Please design the moving block of a ball screw slide. It joins guide, nut and the customer's tooling, and carries 25 kg. Thrust is 471 N, with 1,270 N at a stall. Datum: screw axis and mid length.

Below: a guide block 27 wide, top 17 under the axis, four M3 threads 3.5 deep on a 20 square. The base's walls end 19 under the axis.

Nut: body 21.98 across, 29 long behind a flange 38 x 24 x 6 that faces the motor; the flange is round with two flats, and its corners are rounded to 3.3. Four M3 screws on a 30 mm circle, 15° off horizontal, reach 5.2 past the flange. It must shift 0.2 any way before tightening. A 1 mm buffer on the flange must meet the end support before the carriage does. The screw is 12 across.

Tooling: four M4 on a 30 square, passing over parts that rise 15 above the axis. Switch flags: two M4 a side, 40 apart, 10 above the axis.

The end supports stand 160 apart, for 100 of travel. Clean indoor use; 1,500 a year.

The carriage is milled from 6061-T6 flat bar in three set-ups, 58 x 42 x 34 mm, then black anodised. At 58 mm, and with the buffer 0.8 mm proud, it leaves 101.2 mm of travel between the supports. Its top is 16 mm above the axis, 1 mm over the tallest part, and its underside clears the base by 1 mm.

A shallow seat, 27.1 mm wide, locates the guide block. The block's screws go down 30 mm deep counterbores that leave 3 mm of metal under the heads, so M3 x 6 screws get 3 mm of thread. The nut will cover two of these screws, so the block goes on first.

The nut gets room instead of a fit: a 22.4 mm bore and a pocket 0.2 mm larger all round than the flange. The flange passes on the thrust through its face one way and its four M3 screws the other. The pocket is 6.2 mm deep, which leaves the buffer 0.8 mm proud. Behind the nut the bore narrows to 19 mm for the screw. The side holes are drilled in a jig.

The part in FreeCAD (millimetres):

```python
"""Carriage. Origin: on the screw's axis, at mid length."""

import math

import FreeCAD as App
import Part
from FreeCAD import Vector

AXIS_Z = 43  # screw and motor above the floor
PLATE_W = 42  # end plate, support and carriage
EDGE = 0.3  # edge break and lead-in
CORNER = 0.5  # corners of end plate and carriage
DRILL_POINT = 118
TAP_DRILL = {3: 2.5, 4: 3.3}
CLEARANCE = {3: 3.4, 4: 4.5}
COUNTERBORE = {3: 6.5, 4: 7.4}
SEAT_Z = 13
SEAT_PLAY = 0.1  # of rail, guide block and support in their seats
CARRIAGE_L, CARRIAGE_TOP, CARRIAGE_UNDER = 58, 16, 18  # from the screw's axis; a load that overhangs the top passes end plate, support and coupling
CARRIAGE_OPENING = 19
LOAD_PITCH = 30  # four M4 for the load
FLAG_PITCH, FLAG_Z = 40, 10  # two M4 a side for switch flags
LOAD_THREAD, LOAD_DRILL, FLAG_THREAD, FLAG_DRILL = 7, 8.5, 5.5, 7  # their depths
BLOCK_GRIP = 3  # metal under the heads of the block screws
NUT_SEAT, NUT_BORE_L = 22.4, 37  # clear of the nut's body, so that the nut can be set to the support's height
NUT_SUNK, NUT_ROOM = 0.2, 0.2  # the nut's flange lies in a pocket, with room all round
NUT_THREAD, NUT_DRILL, POCKET_R = 6, 6.8, 3.5
FLANGE_D, FLANGE_FLATS, FLANGE_T = 38, 24, 6  # made to order: the stock flange, 42 x 30, would not sink into the carriage
FLANGE_CIRCLE = 30
FLANGE_ANGLE = 15
BLOCK_W = 27
BLOCK_TOP = 13
BLOCK_PITCH = 20
NUT_POCKET = FLANGE_T + NUT_SUNK
SEAT_DROP = AXIS_Z - SEAT_Z  # from the screw's axis down to the rail's seat
BLOCK_DROP = SEAT_DROP - BLOCK_TOP  # and to the top of the guide block
NUT_HOLES = [(u * FLANGE_CIRCLE / 2 * math.cos(math.radians(FLANGE_ANGLE)), v * FLANGE_CIRCLE / 2 * math.sin(math.radians(FLANGE_ANGLE))) for u in (-1, 1) for v in (-1, 1)]


def pair(pitch, v=0):
    return [(-pitch / 2, v), (pitch / 2, v)]


def four(across, along=None):
    return pair(across, -(along or across) / 2) + pair(across, (along or across) / 2)


def placed(shape, position, outward):
    """A copy at position, with its z axis turned outward."""
    copy = shape.copy()
    copy.Placement = App.Placement(position, App.Rotation(Vector(0, 0, 1), outward))
    return copy


def point_length(d):
    return d / 2 / math.tan(math.radians(DRILL_POINT / 2))


def stepped_hole(*steps, point=False):
    """A hole down from z = 0 in steps of (diameter, depth), with a chamfered mouth."""
    outline, top = [(0, 0), (steps[0][0] / 2 + EDGE, 0)], EDGE
    for d, depth in steps:
        outline += [(d / 2, -top), (d / 2, -depth)]
        top = depth
    outline.append((0, -top - point * point_length(steps[-1][0])))
    outline.append(outline[0])
    profile = Part.Face(Part.makePolygon([Vector(x, 0, z) for x, z in outline]))
    return profile.revolve(Vector(0, 0, 0), Vector(0, 0, 1), 360)


def tapped_hole(m, thread, drilled, point=True):
    return stepped_hole((m, thread), (TAP_DRILL[m], drilled), point=point)


def pocket_profile(x):
    """The nut's flange with room all round: a circle with two flats and rounded corners."""
    r = FLANGE_D / 2 + NUT_ROOM
    flat = FLANGE_FLATS / 2 + NUT_ROOM
    # centre of a corner's arc, and where that arc meets the circle
    cz = flat - POCKET_R
    cy = math.sqrt((r - POCKET_R) ** 2 - cz ** 2)
    angle = math.atan2(cz, cy)
    ty, tz = r * math.cos(angle), r * math.sin(angle)
    middle = (angle + math.pi / 2) / 2
    my, mz = cy + POCKET_R * math.cos(middle), cz + POCKET_R * math.sin(middle)

    edges = []
    for u in (1, -1):  # half the outline, then the other half
        edges += [
            Part.Arc(Vector(x, u * ty, -u * tz), Vector(x, u * r, 0), Vector(x, u * ty, u * tz)).toShape(),
            Part.Arc(Vector(x, u * ty, u * tz), Vector(x, u * my, u * mz), Vector(x, u * cy, u * flat)).toShape(),
            Part.LineSegment(Vector(x, u * cy, u * flat), Vector(x, -u * cy, u * flat)).toShape(),
            Part.Arc(Vector(x, -u * cy, u * flat), Vector(x, -u * my, u * mz), Vector(x, -u * ty, u * tz)).toShape(),
        ]
    return Part.Face(Part.Wire(edges))


carriage = Part.makeBox(CARRIAGE_L, PLATE_W, CARRIAGE_UNDER + CARRIAGE_TOP, Vector(-CARRIAGE_L / 2, -PLATE_W / 2, -CARRIAGE_UNDER))
carriage = carriage.makeFillet(CORNER, [e for e in carriage.Edges if e.BoundBox.ZLength > 1])

# seat of the miniature 12 guide block
seat_w = BLOCK_W + SEAT_PLAY
carriage = carriage.cut(Part.makeBox(CARRIAGE_L, seat_w, CARRIAGE_UNDER, Vector(-CARRIAGE_L / 2, -seat_w / 2, -BLOCK_DROP - CARRIAGE_UNDER)))
carriage = carriage.removeSplitter()
levels = [e for e in carriage.Edges if e.CenterOfMass.z < -CARRIAGE_UNDER + 0.01 or e.CenterOfMass.z > CARRIAGE_TOP - 0.01]
carriage = carriage.makeChamfer(EDGE, levels)

up, down = Vector(0, 0, 1), Vector(0, 0, -1)
holes = []
for x, y in four(BLOCK_PITCH):
    mouth = Vector(x, y, CARRIAGE_TOP)
    head = Part.makeCylinder(COUNTERBORE[3] / 2, CARRIAGE_TOP + BLOCK_DROP - BLOCK_GRIP, mouth, down)
    shank = Part.makeCylinder(CLEARANCE[3] / 2, CARRIAGE_TOP + CARRIAGE_UNDER, mouth, down)
    holes.append(head.fuse(shank))
load_hole = tapped_hole(4, LOAD_THREAD, LOAD_DRILL)
for x, y in four(LOAD_PITCH):
    holes.append(placed(load_hole, Vector(x, y, CARRIAGE_TOP), up))
flag_hole = tapped_hole(4, FLAG_THREAD, FLAG_DRILL)
for side in (-1, 1):
    for x, v in pair(FLAG_PITCH):
        holes.append(placed(flag_hole, Vector(x, side * PLATE_W / 2, FLAG_Z + v), Vector(0, side, 0)))
for hole in holes:
    carriage = carriage.cut(hole)

pocket = pocket_profile(CARRIAGE_L / 2).extrude(Vector(-NUT_POCKET, 0, 0))
carriage = carriage.cut(pocket).removeSplitter()
rim = [
    e for e in carriage.Edges
    if e.CenterOfMass.x > CARRIAGE_L / 2 - 0.01
    and abs(e.CenterOfMass.y) < FLANGE_D / 2 + 2 * NUT_ROOM
    and abs(e.CenterOfMass.z) < FLANGE_FLATS / 2 + 2 * NUT_ROOM
]
carriage = carriage.makeChamfer(EDGE, rim)

# room for the nut's body
motor_side = Vector(1, 0, 0)
floor_x = CARRIAGE_L / 2 - NUT_POCKET
bore = stepped_hole((NUT_SEAT, NUT_BORE_L - NUT_POCKET), (CARRIAGE_OPENING, CARRIAGE_L))
carriage = carriage.cut(placed(bore, Vector(floor_x, 0, 0), motor_side))
nut_hole = tapped_hole(3, NUT_THREAD, NUT_DRILL)
for y, z in NUT_HOLES:
    carriage = carriage.cut(placed(nut_hole, Vector(floor_x, y, z), motor_side))

result = carriage.removeSplitter()
Part.show(result)
```
